- What it does: holds four fingers, the thumb's motor and a circuit board in a robot's right hand.
- Datum: wrist centre; x toward the back of the hand, y toward the thumb, z up.
- Wrist yoke: flat underside at z = −52, four M3 screws at x ±4.5, y −16 and 6, and a cable at x 0, y −6.
- Fingers: each has a flat back at x = 10 and two M2 screws, 26 and 54 mm above its knuckle. Knuckles: y 25.5, 8.5, −8.5, −25.5; z −130, −133, −131, −127.
- Thumb motor: hangs below z = −64 at x −15, y 26, with a 4 mm shaft pointing up and two M2 screws 9 mm apart.
- Board: 42 × 43 mm, underside at x = 15.5, two M2 at y ±17, z −94.
- Covers on both sides take M2 screws: at y ±26, z −89 from the back, and at y 0, z −78 and −110 from the palm side.
- Load: 30 N at x = −20, z = −109, in any direction.
- 60 a year.

The fingers want a flat back, the yoke a solid foot and the thumb a ledge. I mill all three from one piece of 6061, which keeps the knuckles in line with the wrist without adjustment.

The back is a plate 3 mm thick, from x = 10 to 13. With the 30 N at its worst angle, it bends most beside the cable slot under the foot: 30 N × 52 mm over about 53 mm of width gives 20 MPa. So 6061 is enough. Eight 2.4 mm holes let the finger screws through from behind.

The foot is a block 12 mm high, which gives the four M3 screws full threads. A 6.5 mm hole brings the cable down through it, and the slot leads it to the board on the other side of the plate.

From the foot a 3 mm shelf reaches out to the thumb motor, rounded to a 7 mm radius at its tip. Shelf, foot and plate meet in an inside corner at x = 10, y = 11, z = −61, and no milling cutter can leave one that is sharp on all three edges. So the upright edge there, 9 mm high between foot and plate, has a 3 mm radius, which a 6 mm cutter leaves from above. Two small posts, 2.5 mm high, hold the board clear of the finger screws' heads.

CAD program (build123d, mm):

```python
"""Palm frame right."""

import math
from itertools import pairwise
from typing import NamedTuple
from build123d import *

THIGH = 420
ANKLE_Z = 100
SHOULDER_X = 174
UPPER_ARM = 245
ARM_SEAM = 125
FOREARM_SEAM = 92
WRIST_DRIVE = 128
PITCH = {2: 0.4, 2.5: 0.45, 3: 0.5, 4: 0.7, 5: 0.8, 6: 1, 8: 1.25}  # ISO metric coarse
FREE_HOLE = {2: 2.4, 2.5: 2.9, 3: 3.4, 4: 4.5, 5: 5.5, 6: 6.6}
HEAD_HOLE = {2: 4.2, 2.5: 5.1, 3: 6.2, 4: 7.6, 5: 9.2, 6: 11}
TIGHT = 0.02
LEAD = 0.4
WAYS = {"+x": (1, 0, 0), "-x": (-1, 0, 0), "+y": (0, 1, 0), "-y": (0, -1, 0), "+z": (0, 0, 1), "-z": (0, 0, -1)}
CUT = Mode.SUBTRACT


class Hub(NamedTuple):
    """A circle that an outline wraps."""
    u: float
    v: float
    r: float


def profile(*corners):
    """A face from corners in counter-clockwise order: (u, v), (u, v, fillet radius) or a Hub."""
    wraps, lines, edges = [c.r if isinstance(c, Hub) else 0 for c in corners], [], []
    for (a, ra), (b, rb) in pairwise([*zip(corners, wraps), (corners[0], wraps[0])]):
        run = Vector(b[0] - a[0], b[1] - a[1])
        out = run.normalized().rotate(Axis.Z, -math.degrees(math.acos((ra - rb) / run.length)))
        lines.append([Vector(*a[:2]) + out * ra, Vector(*b[:2]) + out * rb])
    ways = [(b - a).normalized() for a, b in lines]
    for k, c in enumerate(corners):
        if len(c) > 2 and not wraps[k]:
            back = c[2] * math.tan(math.radians(ways[k - 1].get_angle(ways[k])) / 2)
            lines[k - 1][1], lines[k][0] = lines[k - 1][1] - ways[k - 1] * back, lines[k][0] + ways[k] * back
    for k, c in enumerate(corners):
        if len(c) > 2:
            edges.append(Edge.make_tangent_arc(lines[k - 1][1], ways[k - 1], lines[k][0]))
        if (lines[k][1] - lines[k][0]).length > 1e-6:
            edges.append(Edge.make_line(*lines[k]))
    return Face(Wire(edges))


def mirrored(*half):
    """A face that is symmetric about u = 0, from the corners of its right half, bottom to top."""
    return profile(*half, *(Hub(-c.u, c.v, c.r) if isinstance(c, Hub) else (-c[0], *c[1:]) for c in half[::-1] if c[0]))


def disc(u, v, r):
    return Face(Wire.make_circle(r, Plane((u, v, 0))))


def panel(u0, u1, v0, v1, r=0):
    return profile(*((u, v, r) if r else (u, v) for u, v in ((u0, v0), (u1, v0), (u1, v1), (u0, v1))))


def prism(axis, a, b, face):
    """The face drawn out along an axis from a to b. Its u, v are y, z along x; x, z along y; x, y along z."""
    plane = {"x": Plane.YZ.offset(a), "y": Plane.XZ.offset(-a), "z": Plane.XY.offset(a)}[axis]
    return Solid.extrude(plane.location * face.face(), Vector(WAYS["+" + axis]) * (b - a))


def slab(axis, a, b, *faces, mode=Mode.ADD):
    add([prism(axis, a, b, f) for f in faces], mode=mode)


def facing(way, x=0, y=0, z=0, clock=None):
    """A place whose z points that way, and whose x points to clock."""
    return Plane((x, y, z), x_dir=WAYS[clock or ("+y" if way[1] == "x" else "+x")], z_dir=WAYS[way]).location


def circle_of(count, across, start=0.5):
    """Spots on a bolt circle; start is in pitches from the x axis."""
    return tuple((across / 2 * math.cos(t), across / 2 * math.sin(t)) for t in (2 * math.pi * (k + start) / count for k in range(count)))


def grid_of(us, vs):
    return tuple((u, v) for u in us for v in vs)


def section(*corners):
    """A half section to revolve about z, from (diameter, z) or (diameter, z, chamfer)."""
    spots, out = [Vector(c[0] / 2, 0, c[1]) for c in corners], []
    for k, (p, c) in enumerate(zip(spots, corners)):
        out += [p + (q - p).normalized() * c[2] for q in (spots[k - 1], spots[(k + 1) % len(spots)])] if len(c) > 2 else [p]
    return Face(Wire.make_polygon(out))


def turned(*corners):
    return Solid.revolve(section(*corners), 360, Axis.Z)


def holes(at, spots, *steps, lead=0):
    """Stepped holes that go down from a face: each step is a diameter and the depth that it reaches."""
    tops = [0, *(depth for _, depth in steps)]
    wall = [p for (d, depth), top in zip(steps, tops) for p in ((d, -top), (d, -depth))]
    tool = turned((0, 0), *([(steps[0][0] + 2 * lead, 0), (steps[0][0], -lead)] if lead else wall[:1]), *wall[1:], (0, -tops[-1]))
    add([tool.moved(at * Pos(*p)) for p in spots], mode=CUT)


def bore(at, *steps, lead=LEAD):
    holes(at, [(0, 0)], *steps, lead=lead)


class Screws(NamedTuple):
    """Cap screws across a joint face, whose z points to their heads; grip is what lies under a head. Every thread in metal is set with medium threadlocker."""
    at: Location
    spots: tuple
    m: float
    length: float
    grip: float

    def moved(self, by):
        return self._replace(at=by * self.at)


def screws_on(way, level, spots, m, length, grip):
    """Screws whose heads look that way from a face at that level; spots are u, v as for prism."""
    at = facing(way, **{way[1]: level})
    own = [(at.inverse() * Pos(*p[:"xyz".index(way[1])], level, *p["xyz".index(way[1]):])).position for p in spots]
    return Screws(at, tuple((round(p.X, 6), round(p.Y, 6)) for p in own), m, length, grip)


def clearance(s, sunk=0):
    """The holes that the screws pass, with counterbores of that depth."""
    holes(s.at * Pos(0, 0, s.grip + sunk), s.spots, *([(HEAD_HOLE[s.m], sunk)] if sunk else []), (FREE_HOLE[s.m], s.grip + sunk))


def tapped(s, through=0):
    """The threads that the screws go into: through that thickness, or blind with room for the tap's lead."""
    deep = s.length - s.grip + 2 * PITCH[s.m]
    holes(s.at, s.spots, *([(s.m, through)] if through else [(s.m, deep), (s.m - PITCH[s.m], deep + 2 * PITCH[s.m])]))


class Family(NamedTuple):
    """What two neighbouring sizes share: rotor bearings, encoder rings and driver board."""
    name: str
    bearing: str
    journal: float
    race: float
    shaft_bore: float
    tube: float
    tube_bore: float
    board: float
    screw_circle: float
    screw: float
    cap: float
    leads: float
    socket: tuple  # a window's width and height, and its distance from the axis
    sensors: tuple  # from the axis, the output's and the rotor's; each lies over the pole track of its ring

    seat = property(lambda f: seat_for(f.bearing))
    cable_way = property(lambda f: f.tube_bore + 1.5)  # the hole for its cable bush
    ground = property(lambda f: (f.journal * 1.002 - 1, f.journal + TIGHT / 2))  # the rotor shaft's seats for cam and bearings


SMALL = Family("S", "6700", 10, 15, 7, 6.5, 5, 28, 25, 2, 7, 3.5, (8, 5.5, 9.5), (6.1, 8))
MEDIUM = Family("M", "6702", 15, 21, 11, 10, 8, 46, 42, 2, 8, 4.2, (14, 7, 16.5), (8.3, 11))
LARGE = Family("L", "6704", 20, 27, 15, 14, 12, 63, 58, 2.5, 9, 6.2, (14, 7, 23.5), (10.3, 13))
BEARING_WALL = 4.8
ENCODER_ROOM = 4


class Module(NamedTuple):
    d: float  # over the gear ring
    body: float  # over the motor, which is the pilot
    gear: float  # depth of the gear ring's back
    flange: float
    stator: tuple  # outside, bore, length
    hub: float  # the output's pilot
    out: tuple  # output screws: count, thread, circle, depth of thread
    hold: tuple  # mounting screws: count, thread, length, length of the module's own
    family: Family
    grams: tuple  # reducer, stator, magnets

    mount = property(lambda s: s.gear + s.flange)
    circle = property(lambda s: (s.d + s.body) / 2)
    seat = property(lambda s: s.mount - 0.5 - s.hold[3])
    hub_depth = property(lambda s: s.out[3] + 1)
    stator_top = property(lambda s: s.gear + BEARING_WALL + 0.5)
    wall = property(lambda s: s.stator_top + s.stator[2] + 0.5)
    back = property(lambda s: s.wall + BEARING_WALL + ENCODER_ROOM)
    length = property(lambda s: s.back + s.family.cap)
    magnet_seat = property(lambda s: s.family.journal + 3 if s.d < 50 else s.stator[1] - 7)
    cup = property(lambda s: s.stator[0] - 2)
    lead_way = property(lambda s: max(s.family.race / 2 + 0.8 + s.family.leads / 2, s.stator[1] / 2 - 0.5))  # the phase leads' hole, from the axis
    pin = property(lambda s: 2 if s.d < 60 else 3 if s.d < 90 else 4)
    own_screws = property(lambda s: Screws(Pos(0, 0, -s.gear), circle_of(s.hold[0] // 2, s.circle, 0), s.hold[1], s.hold[3], s.gear - s.seat))
    mount_screws = property(lambda s: Screws(Pos(0, 0, -s.mount), circle_of(s.hold[0], s.circle), s.hold[1], s.hold[2], s.mount - s.seat))
    cap_screws = property(lambda s: Screws(Pos(0, 0, -s.back) * Rot(180, 0, 0), circle_of(3, s.family.screw_circle, 0.5), s.family.screw, 8 if s.d < 60 else 10, 4.5 if s.d < 60 else 5.5))

    def out_screws(self, grip):
        return Screws(Location(), circle_of(self.out[0], self.out[2]), self.out[1], max(n for n in (5, 6, 8, 10, 12, 14, 16, 20) if n <= grip + self.out[3] - 0.5), grip)


M52 = Module(52, 42, 14.5, 4.5, (38, 23, 10), 31, (8, 2, 27.5, 4.5), (6, 2.5, 20, 14), SMALL, (140, 48, 11))
M60 = Module(60, 49, 17.5, 4.5, (45, 27, 12), 38, (6, 3, 30, 6), (6, 2.5, 22, 16), MEDIUM, (220, 78, 17))
M70 = Module(70, 57, 19.5, 5, (53, 31, 14), 45, (6, 3, 36, 6), (6, 3, 25, 16), MEDIUM, (340, 125, 25))
M97 = Module(97, 81, 24.5, 6, (76, 46, 20), 64, (8, 5, 52, 8), (8, 4, 30, 20), LARGE, (820, 360, 55))
BEARINGS = {"6700": (10, 15, 4), "6702": (15, 21, 4), "6704": (20, 27, 4), "6901": (12, 24, 6), "6902": (15, 28, 7), "6202": (15, 35, 11), "6004": (20, 42, 12)}


def seat_for(name):
    return BEARINGS[name][1] - TIGHT / 2


BEAM_TOP = 990
RING = 11
BELT_SCREWS = Screws(facing("+z", z=BEAM_TOP), grid_of((-70, 70), (-72,)), 3, 8, 3)


class Tee(NamedTuple):
    """A flange on one module's output (z = 0) whose web is the ring of the next; that one's axis runs along y."""
    first: Module
    second: Module
    reach: float
    flange: float
    grip: float
    web: float
    waist: float  # where the web widens to the ring

    seat = property(lambda t: facing("+y", y=t.web / 2 + t.second.mount, z=t.reach, clock="+z"))
    screws = property(lambda t: t.first.out_screws(t.grip))


KNEE_OUT_X = -6
THIGH_PLATE_X = KNEE_OUT_X + M97.mount
THIGH_BAR = (12, 47)
THIGH_EARS, THIGH_FOOT = grid_of((-28, 52), (-204,)), ((0, -326),)  # where the shells are screwed on
SOLE = (3 - ANKLE_Z, 11 - ANKLE_Z)
SHOE_SCREWS = Screws(facing("-z", z=SOLE[1]), grid_of((-11, 11), (-122, 49)), 3, 8, 4)
SHIN_BACK, SHIN_FRONT = -32, 22
BEAM_HALF = 44
FLANK_X = 92
HEAD_BAR = (1566, 1580)


class Stirrup(NamedTuple):
    """A link that hangs on one module's output (along y) and holds the twist module below it."""
    top: Module
    low: Module
    face: float  # the top module's output
    drop: float  # down to the twist module's
    half: float
    back: float  # the far cheek, which takes the cover's screws

    output = property(lambda s: facing("+y", y=s.face, clock="+z"))
    seat = property(lambda s: facing("-z", z=-s.drop, clock="+y"))
    screws = property(lambda s: s.top.out_screws(2.8).moved(s.output))


SHOULDER_TEE, ELBOW_TEE = Tee(M70, M70, SHOULDER_X - 124, 7, 7, 11, 11), Tee(M60, M60, UPPER_ARM - ARM_SEAM, 7, 7, 8, 82)
WRIST_TEE = Tee(M52, M52, WRIST_DRIVE - FOREARM_SEAM, 5, 5, 6, 9)
UPPER_STIRRUP = Stirrup(M70, M60, SHOULDER_TEE.seat.position.Y, ARM_SEAM, 20, -36)
LOWER_STIRRUP = Stirrup(M60, M52, ELBOW_TEE.seat.position.Y, FOREARM_SEAM, 15, -34.5)
STIRRUP_PLATE = 6
WRIST_PLATE = (21.5, 35)
YOKE_FOOT, PALM_PLATE, PALM_TOP, SHELF = (-52, -47), (10, 13), -64, -61
PALM_SCREWS = screws_on("+z", YOKE_FOOT[0], grid_of((-4.5, 4.5), (-16, 6)), 3, 8, 1.8)
KNUCKLES = [Pos(7, y, z) for y, z in ((25.5, -130), (8.5, -133), (-8.5, -131), (-25.5, -127))]
SERVO_SCREWS = screws_on("+x", -1, grid_of((0,), (26, 54)), 2, 10, 7)
THUMB_AXIS = Pos(-15, 26, PALM_TOP)
THUMB_SHAFT = 4
THUMB_SCREWS = Screws(THUMB_AXIS, grid_of((0,), (-4.5, 4.5)), 2, 5, SHELF - PALM_TOP)
HAND_BOARD, HAND_BOARD_AT = (42, 43, 1), facing("+x", 15.5, z=-94)
HAND_BOARD_SCREWS = Screws(HAND_BOARD_AT, grid_of((-17, 17), (0,)), 2, 5, HAND_BOARD[2])
HAND_PORT = (0, -6)
SHELL_SIDES = (1160, 1175)
COVER_SCREWS = {
    "Head shell": [screws_on("-z", HEAD_BAR[1], grid_of((-55, 55), (-6, 14)), 3, 8, 4)],
    "Chest shell": [screws_on("+y", BEAM_HALF, grid_of((-20, 20), (1370,)), 3, 8, 2.5), *(screws_on(way, x, grid_of((18,), SHELL_SIDES), 3, 8, 2.2) for way, x in (("+x", FLANK_X), ("-x", -FLANK_X)))],
    "Back shell": [screws_on("-y", -BEAM_HALF, grid_of((-20, 20), (1356, 1371)), 3, 8, 2.5), *(screws_on(way, x, grid_of((-18,), SHELL_SIDES), 3, 8, 2.2) for way, x in (("+x", FLANK_X), ("-x", -FLANK_X)))],
    "Belt": [BELT_SCREWS],
    "Shoulder front": [screws_on("+y", UPPER_STIRRUP.face + STIRRUP_PLATE, grid_of((-10, 10), (-48, -60)), 2.5, 6, 2)],
    "Shoulder back": [screws_on("-y", UPPER_STIRRUP.back, grid_of((-12, 12), (-28, -38)), 2.5, 6, 2)],
    "Biceps outer": [screws_on("+x", ELBOW_TEE.web / 2, grid_of((-7, 7), (-155, -191)), 2.5, 6, 2)],
    "Biceps inner": [screws_on("-x", -ELBOW_TEE.web / 2, grid_of((-15.5, 15.5), (-191,)), 2.5, 6, 2)],
    "Elbow outer": [screws_on("+x", LOWER_STIRRUP.face + STIRRUP_PLATE, grid_of((-7, 7), (-25, -38)), 2.5, 6, 2)],
    "Elbow inner": [screws_on("-x", LOWER_STIRRUP.back, grid_of((-7, 7), (-25,)), 2.5, 6, 2)],
    "Wrist shell": [screws_on("-x", -WRIST_TEE.web / 2, grid_of((9,), (-172, -192)), 2.5, 6, 2)],
    "Rod cover": [screws_on("+x", WRIST_PLATE[1], grid_of((-9,), (-172, -192)), 2.5, 6, 2)],
    "Hand back": [screws_on("+x", PALM_PLATE[1], grid_of((-26, 26), (-89,)), 2, 5, 2.6)],
    "Palm cover": [screws_on("-x", PALM_PLATE[0], grid_of((0,), (-78, -110)), 2, 20, 17)],
    "Thigh outer": [screws_on("+x", THIGH_PLATE_X + RING, THIGH_EARS, 3, 8, 3), screws_on("+x", THIGH_BAR[1], THIGH_FOOT, 3, 8, 3)],
    "Thigh inner": [screws_on("-x", THIGH_PLATE_X, THIGH_EARS, 3, 8, 3), screws_on("-x", THIGH_BAR[0], THIGH_FOOT, 3, 8, 3)],
    "Kneecap": [screws_on("+y", 31, grid_of((30,), (12 - THIGH, 31 - THIGH)), 3, 8, 3)],
    **{name: [screws_on("-y", SHIN_BACK, grid_of((x,), (-170, -252)), 3, 8, 3), screws_on("+y", SHIN_FRONT, grid_of((x,), (-192, -268)), 3, 8, 3)] for name, x in (("Calf inner", -10.5), ("Calf outer", 5.5))},
    "Shoe": [SHOE_SCREWS],
}

x, y = THUMB_AXIS.position.X, THUMB_AXIS.position.Y
with BuildPart() as palm:
    slab("x", *PALM_PLATE, mirrored((32, -116, 4), (32, -68, 10), (23, YOKE_FOOT[0])))
    slab("z", PALM_TOP, YOKE_FOOT[0], profile((-9, -22), (PALM_PLATE[1], -22), (PALM_PLATE[1], 16), (PALM_PLATE[0], 16), (PALM_PLATE[0], 11, 3), (-9, 11)))  # with the cutter's radius between foot and plate, over the shelf
    slab("z", PALM_TOP, SHELF, profile((-9, 0), (PALM_PLATE[0], 0), (PALM_PLATE[0], 18), (x + 7, 18, 3), Hub(x, y + 1, 7), (x - 6, 16, 3), (-9, 8, 4)))
    slab("x", PALM_PLATE[1], HAND_BOARD_AT.position.X, *(disc(u, HAND_BOARD_AT.position.Z, 2.5) for u, _ in HAND_BOARD_SCREWS.spots))
    for at in KNUCKLES:
        holes(at * facing("+x", PALM_PLATE[1] - 7), SERVO_SCREWS.spots, (FREE_HOLE[2], 3))
    tapped(PALM_SCREWS, YOKE_FOOT[0] - PALM_TOP)
    tapped(HAND_BOARD_SCREWS, HAND_BOARD_AT.position.X - PALM_PLATE[0])
    holes(Pos(0, 0, YOKE_FOOT[0]), [HAND_PORT], (SMALL.cable_way, 12))
    slab("x", *PALM_PLATE, panel(-11, -1, -71, -65, 2.5), mode=CUT)
    bore(THUMB_AXIS * Pos(0, 0, SHELF - PALM_TOP), (THUMB_SHAFT + 0.1, SHELF - PALM_TOP), lead=0)
    clearance(THUMB_SCREWS)
    for name in ("Hand back", "Palm cover"):
        tapped(COVER_SCREWS[name][0], 3)

result = palm.part
```
